An armoured robot bust wears a high collar, open in front, which hides the foot of its neck. Coordinates: x from the midline, y negative to the front, z from the table.

- Two seats, 10 mm across, at x = ±93, y = 43, z = 470, each with a pilot hole for a 2.9 × 9.5 mm tapping screw from above.
- The torso's top is at z = 469. On the midline its front slopes from y = -12 at z = 450 to -45 at z = 420 and -72 at z = 380.
- The torso is two large shells, whose heights may differ slightly.
- A breast plate ends at z = 376 below the opening.
- The chin of the turned, bowed head needs a front opening at least 62 mm to each side at z = 380, and 73 mm from z = 475 up.
- Nothing above z = 510 or beyond x = ±110.
- Hair brushes it; otherwise only handling loads.
- 60 a year, indoors.

The chin sets the opening. It is 66 mm to each side at the foot and widens to 76 mm at z = 475, which leaves about 3 mm or more beside the required room.

Uneven shells would make a collar that rested all round rock or gape. This one touches only the two seats and clears the torso by about 1 mm elsewhere. A tab on each side, 4.5 mm thick, reaches out to the screw, whose head is sunk by 1.5 mm.

The form curves both ways and its lower edge follows the torso, so it is sintered in PA12. The wall is 6 mm, since an open collar has no front to close it. A bead 4 mm wide and 1.5 mm high borders the top and the opening. In front, the sides end in a land and a round corner, not in a thin point that hair could catch. The foot is cut level at z = 378, 2 mm above the breast plate.

The part in FreeCAD (millimetres):

```python
"""Collar."""

import math
import FreeCAD as App
import Part
from FreeCAD import Vector


def sin(angle):
    return math.sin(math.radians(angle))


def cos(angle):
    return math.cos(math.radians(angle))


WALL = 3
SEAM = 0.3
CLEAR_D = 3.4
TORSO_ROWS = [  # z, half width, front y, back y, fullness
    (118, 108, -66, 80, 3.3), (150, 124, -73, 96, 3.3), (190, 136, -85, 110, 3.3), (250, 146, -90, 124, 3.4), (300, 150, -94, 131, 3.6), (340, 151, -90, 132, 3.7),
    (380, 150, -72, 128, 3.7), (420, 148, -45, 117, 3.6), (450, 143, -12, 97, 3.5), (469, 132, 20, 66, 3.5)]
TORSO_TOP = TORSO_ROWS[-1][0]
COLLAR_ROWS = [(366, 100, -92, 106, 2.6), (440, 89, -74, 98, 2.8), (504, 82, -63, 88, 3.2)]
COLLAR_T, COLLAR_TAB_T, COLLAR_BEAD = 6, 4.5, (4, 1.5)
COLLAR_GAP = [(64, 360), (76, 475), (76, 510)]  # x, z: the opening widens upward, for the chin of the turned and bowed head
COLLAR_ROOM = 1  # over the shells, so that it sits on its two seats alone
COLLAR_SIDE = [(-82, 360), (-41, 474), (10, 492), (120, 497), (120, 360)]  # y, z: its front edges end in a land and a round corner
COLLAR_SCREW, COLLAR_SEAT, COLLAR_TAB = (93, 43), TORSO_TOP + COLLAR_ROOM, [(-24, -16), (6, -5), (6, 10), (-24, 22)]
BREAST_OUTLINE = [(0, 156), (44, 156), (66, 198), (83, 284), (84, 304), (112, 306), (104, 340), (72, 376), (46, 364), (0, 352)]  # x, z
SIDES = (1, -1)  # the bust's left, then its right
FAR = 600


def steps(first, last, count):
    return [first + (last - first) * k / (count - 1) for k in range(count)]


def flip(point, side):
    return (side * point[0], *point[1:])


def both_sides(half):
    """A closed outline from its left half."""
    return [*half, *(flip(p, -1) for p in reversed(half) if p[0])]


def row_at(rows, x):
    """A table's values at x, on a smooth curve that never overshoots them."""
    x = min(max(x, rows[0][0]), rows[-1][0])
    k = min(sum(r[0] <= x for r in rows), len(rows) - 1) - 1
    h = rows[k + 1][0] - rows[k][0]
    t, values = (x - rows[k][0]) / h, []
    for i in range(1, len(rows[0])):
        rates = [(rows[j + 1][i] - rows[j][i]) / (rows[j + 1][0] - rows[j][0]) for j in (max(k - 1, 0), k, min(k + 1, len(rows) - 2))]
        p, q = (2 * a * b / (a + b) if a * b > 0 else 0 for a, b in zip(rates, rates[1:]))
        values.append((1 + 2 * t) * (1 - t) ** 2 * rows[k][i] + t * (1 - t) ** 2 * h * p + t * t * (3 - 2 * t) * rows[k + 1][i] + t * t * (t - 1) * h * q)
    return values


def grown(rows, z, grow):
    """Half width, front, back and fullness at z of a body that is grown square to its surface."""
    here, low, high = (row_at(rows, z + dz) for dz in (0, -1, 1))
    span = max(min(z + 1, rows[-1][0]) - max(z - 1, rows[0][0]), 1)
    return [here[i] + way * grow * min(math.hypot(1, (high[i] - low[i]) / span), 3) for i, way in enumerate((1, -1, 1))] + [here[3]]


def reach(a, b, n, angle):
    """The radius of an oval of fullness n (2: an ellipse) at an angle from its b axis."""
    return (abs(sin(angle) / a) ** n + abs(cos(angle) / b) ** n) ** (-1 / n)


def curve(points, closed=False):
    spline = Part.BSplineCurve()
    spline.interpolate(Points=[Vector(*p) for p in points], PeriodicFlag=closed, Parameters=[float(k) for k in range(len(points) + closed)])
    return spline.toShape()


def oval(z, a, front, back, n, count=32):
    turns = [170 + 360 * k / count for k in range(count)]
    return Part.Wire([curve([(a * reach(1, 1, n, t) * sin(t), (front + back - (back - front) * reach(1, 1, n, t) * cos(t)) / 2, z) for t in turns], closed=True)])


def body(rows, grow=0.0, low=None, high=None, count=14):
    """A smooth upright solid through rows."""
    return Part.makeLoft([oval(z, *grown(rows, z, grow)) for z in steps(low or rows[0][0], high or rows[-1][0], count)], True, False, False, 8)


def prism(plane, outline, start, end, radius=0.0):
    """An outline with round corners, extruded square to its plane."""
    x_dir, y_dir, z_dir = plane
    corners = [x_dir * x + y_dir * y + z_dir * start for x, y in outline]
    if radius:
        arcs = []
        for k, corner in enumerate(corners):
            a = (corners[k - 1] - corner).normalize()
            b = (corners[(k + 1) % len(corners)] - corner).normalize()
            half = a.getAngle(b) / 2
            length = radius / math.tan(half)
            middle = corner + (a + b).normalize() * (radius / math.sin(half) - radius)
            arcs.append((corner + a * length, middle, corner + b * length))
        edges = []
        for k, arc in enumerate(arcs):
            edges.append(Part.Arc(*arc).toShape())
            edges.append(Part.LineSegment(arc[2], arcs[(k + 1) % len(arcs)][0]).toShape())
        wire = Part.Wire(edges)
    else:
        wire = Part.makePolygon(corners + corners[:1])
    return Part.Face(wire).extrude(z_dir * (end - start))


# Each view: its x, its y and its depth
TOP_VIEW = (Vector(1, 0, 0), Vector(0, 1, 0), Vector(0, 0, 1))
FRONT_VIEW = (Vector(1, 0, 0), Vector(0, 0, 1), Vector(0, -1, 0))  # x, z; its depth runs to the front
SIDE_VIEW = (Vector(0, 1, 0), Vector(0, 0, 1), Vector(1, 0, 0))  # y, z; its depth runs to the bust's left


def torso(grow=0.0):
    return body(TORSO_ROWS, grow, high=TORSO_TOP + min(grow, 0), count=22)


def collar_gap(grow=0.0):
    return prism(FRONT_VIEW, both_sides([(x + grow, z) for x, z in COLLAR_GAP]), 0, FAR)


(wide, high), outline = COLLAR_BEAD, prism(SIDE_VIEW, COLLAR_SIDE, -150, 150, 8)
field = outline.translated(Vector(0, 0, -wide)).cut(collar_gap(wide))
collar = body(COLLAR_ROWS, high).common(outline)
collar = collar.cut(field.cut(body(COLLAR_ROWS)))
# The tabs start below their seat; the torso trims them and the wall to one flat face
for side in SIDES:
    tab = [(side * (COLLAR_SCREW[0] + x), COLLAR_SCREW[1] + y) for x, y in COLLAR_TAB]
    collar = collar.fuse(prism(TOP_VIEW, tab, COLLAR_SEAT - COLLAR_ROOM, COLLAR_SEAT + COLLAR_TAB_T, 3))
collar = collar.cut(body(COLLAR_ROWS, -COLLAR_T))
collar = collar.cut(collar_gap())
collar = collar.cut(torso(SEAM).translated(Vector(0, 0, COLLAR_ROOM)))
for side in SIDES:
    x, y = flip(COLLAR_SCREW, side)
    collar = collar.cut(Part.makeCylinder(CLEAR_D / 2, COLLAR_TAB_T, Vector(x, y, COLLAR_SEAT)))
    collar = collar.cut(Part.makeCylinder(3.1, COLLAR_TAB_T - WALL, Vector(x, y, COLLAR_SEAT + WALL)))
collar = collar.cut(Part.makeBox(2 * FAR, 2 * FAR, BREAST_OUTLINE[7][1] + 2, Vector(-FAR, -FAR, 0)))

result = collar
Part.show(result)
```
